Four oil lines at 4 MPa reach a bucket attachment here. Each must pass from a quick coupler plug to a hose nipple without meeting its neighbours.

The block sits on a steel plate 1.5 mm thick. Measured along the plate, the usable face runs from -1 to 18 mm, and it is 32.6 mm wide between two side plates. You may drill the plate where you like and reach it from below. The plugs must point straight up from the plate, where the owner reaches them. The hoses leave level with the plate, over its 18 mm end.

Plugs and nipples have M3 x 0.5 studs that enter 3.2 mm, hexagons 4.5 mm across flats, and copper washers 4.8 mm in diameter and 0.5 mm thick. The site is wet and sandy. Quantity: 300 a year.

Each line needs a right-angled way with two M3 ports. I mill the block from flat brass bar, which cuts clean small threads and doesn't rust.

It is 16 x 24 x 8 mm. The ports are 6.2 mm apart, so that hexagons 5.2 mm over their corners clear each other by 1 mm. The outer threads keep 1.2 mm of wall, which at 4 MPa sees about 5 MPa.

The hose ports lie 3.2 mm above the plate, which lifts the nipples' corners 0.6 mm clear of it. Threads are 4 mm deep for the 3.2 mm studs. A 1.2 mm way joins each hose port to the drilling below its plug.

Three blind M1.6 holes in the underside take bolts through the plate. They sit clear of the oil ways, with at least 1.3 mm of metal to the nearest, so no bolt hole opens into oil.

CAD program (OpenSCAD, mm):

```openscad
// Coupler block. Four oil ways, each from a hose nipple in the end to a coupler plug on top.

$fn = 96;
eps = 0.01;

TAP_DRILL = [[1.6, 1.25], [2, 1.6], [3, 2.5], [4, 3.3]];
TAP_LEAD = 1.5;  // a blind hole is drilled so much deeper than its thread
PORT = 3;
OIL_WAY = 1.2;
COUPLER_SPAN = [0.5, 16.5];
COUPLER_W = 24;
COUPLER_H = 8;
COUPLER_WAY_Z = 3.2;
COUPLER_BOLTS = [[3.3, -9.5], [3.3, 9.5], [10.5, 0]];
PLUG_ROW = 7.5;
COUPLER_PORTS = [-9.3, -3.1, 3.1, 9.3];
COUPLER_TAP = 4;
COUPLER_DRILL = 5;
COUPLER_BOLT_TAP = 4.5;

// Goes down from z = 0
module hole(d, depth) {
    translate([0, 0, -depth]) cylinder(d = d, h = depth + eps);
}

module tapped_hole(size, tap, drill) {
    hole(size, tap);
    hole(lookup(size, TAP_DRILL), drill);
}

difference() {
    linear_extrude(COUPLER_H)
        translate([COUPLER_SPAN[0], -COUPLER_W / 2])
            offset(r = 0.5) offset(delta = -0.5)
                square([COUPLER_SPAN[1] - COUPLER_SPAN[0], COUPLER_W]);

    for (y = COUPLER_PORTS) {
        translate([PLUG_ROW, y, COUPLER_H])
            tapped_hole(PORT, COUPLER_TAP, COUPLER_TAP + TAP_LEAD);
        translate([COUPLER_SPAN[1], y, COUPLER_WAY_Z]) rotate([0, 90, 0]) {
            tapped_hole(PORT, COUPLER_TAP, COUPLER_DRILL);
            hole(OIL_WAY, COUPLER_SPAN[1] - PLUG_ROW);
        }
    }

    // M1.6, from below
    for (p = COUPLER_BOLTS)
        translate(p) mirror([0, 0, 1])
            tapped_hole(1.6, COUPLER_BOLT_TAP, COUPLER_BOLT_TAP + TAP_LEAD);
}
```
